Job: join the short hose tail of a pool-cleaner module to the long feed hose.

The tail is corrugated LDPE, 31.5 mm over its ribs. Beyond the last rib it has a smooth end, 25 mm outside and 23 mm inside, about 18 mm long. The joint there is permanent. The feed hose arrives on the same axis with a male G 1 thread (33.25 mm, 11 threads an inch) and seals on a flat rubber washer of 31.5 × 21 × 3 mm. The washer must not fall out when the owner unscrews the hose.

The joint carries 1 bar and a pull of 200 N. Keep at least 18 mm of clear bore. It lies in sun and chlorinated water, and people handle it. We can't mould internal threads, but we have lathes. Quantity: 20,000 a year.

A permanent joint to an LDPE hose points to a weld, so the cuff is LDPE too, UV-stabilised. An inner spigot, 14 mm long, is spun into the hose's smooth end. Behind a 1.5 mm lead it is 0.5 mm wider than the hose's bore, and 0.8 mm at its root, which gives the weld its pressure and melt. Over the 12.5 mm behind the lead, 23 × π × 12.5 = 900 mm², the 200 N pull is 0.22 MPa. The spigot's bore is 19.4 mm.

Outside, the cuff is a plain sleeve, 37.5 mm across and 37.5 mm long, and it covers the hose's smooth end.

The open end is moulded at the thread's minor diameter, then grooved and threaded on the lathe. The thread is 11 mm long. Behind it lies a 33.5 mm relief, 4 mm wide, where the tool runs out, and a shallow pocket for the washer. At 31.5 mm the washer is wider than the 30.4 mm crests, so it stays in. The moulded seat itself is left uncut.

The model, in build123d:

```python
"""Cuff. A plain sleeve outside. Inside, its spigot is spun into the hose's smooth end, and its open end has a G 1 thread for the feed hose."""

import math
from build123d import *

WALL = 2.5
DRAFT = 1.0
BORE_DRAFT = 0.6
ROOT_ROUND = 0.5
FIT = 0.2
G1 = 33.25
G1_MINOR = 30.4
RELIEF_D, RELIEF_WIDTH = 33.5, 4  # behind the thread, whose crests keep the washer in
GASKET_D = 31.5
HOSE_ROOT_D = 25
HOSE_WALL, SPIGOT_LENGTH, SPIGOT_WALL = 1, 14, 1.8  # the spigot is welded into the hose's smooth end
WELD_INTERFERENCE, SPIGOT_LEAD = 0.5, 1.5  # behind its lead the spigot is at least so much wider than the hose's bore, which presses on it while it spins
CUFF_D = 37.5
CUFF_LENGTH = 37.5
CUFF_ROUND = 1.6
CUFF_BORE, CUFF_SEAT_Z, CUFF_POCKET = 31.5, 21, 1.5  # the feed hose screws into the cuff, against a washer in this pocket
CUFF_POCKET_Z = CUFF_SEAT_Z + 0.3  # the grooving tool stays off the moulded seat
CUFF_THREAD_Z = CUFF_SEAT_Z + CUFF_POCKET + RELIEF_WIDTH


def taper(length, angle=DRAFT):
    return abs(length) * math.tan(math.radians(angle))


def hose_spigot(root, seat):
    """The profile of a spigot in the hose's end: from its root down its outside, and back through its bore to the washer's seat."""
    r, tip = HOSE_ROOT_D / 2 - HOSE_WALL, root - SPIGOT_LENGTH
    weld = r + WELD_INTERFERENCE / 2
    return [(weld + taper(SPIGOT_LENGTH, BORE_DRAFT), root), (weld + taper(SPIGOT_LEAD, BORE_DRAFT), tip + SPIGOT_LEAD), (r - 0.6, tip), (r - SPIGOT_WALL, tip), (r - SPIGOT_WALL + taper(seat - tip, BORE_DRAFT), seat)]


r, bore, pocket, web = CUFF_D / 2, CUFF_BORE / 2, (GASKET_D - FIT) / 2, CUFF_SEAT_Z - WALL
back, relief = r - taper(CUFF_LENGTH, BORE_DRAFT), CUFF_SEAT_Z + CUFF_POCKET
with BuildPart() as cuff:
    with BuildSketch(Plane.XZ) as section:
        Polygon((bore + taper(web, BORE_DRAFT), 0), (bore, web), *hose_spigot(web, CUFF_SEAT_Z), (G1_MINOR / 2, CUFF_SEAT_Z), (G1_MINOR / 2, CUFF_POCKET_Z), (pocket, CUFF_POCKET_Z), (pocket, relief),
                (RELIEF_D / 2, relief), (RELIEF_D / 2, CUFF_THREAD_Z), (G1 / 2, CUFF_THREAD_Z), (G1 / 2, CUFF_LENGTH), (r, CUFF_LENGTH), (r, CUFF_LENGTH - CUFF_ROUND), (back, 0), align=None)
        fillet(section.vertices().sort_by_distance((bore, web))[0], ROOT_ROUND)
        fillet(section.vertices().sort_by_distance((back, 0))[0], CUFF_ROUND)
        fillet(section.vertices().sort_by_distance((r, CUFF_LENGTH))[0], CUFF_ROUND - FIT)
    revolve(axis=Axis.Z)

result = cuff.part
```
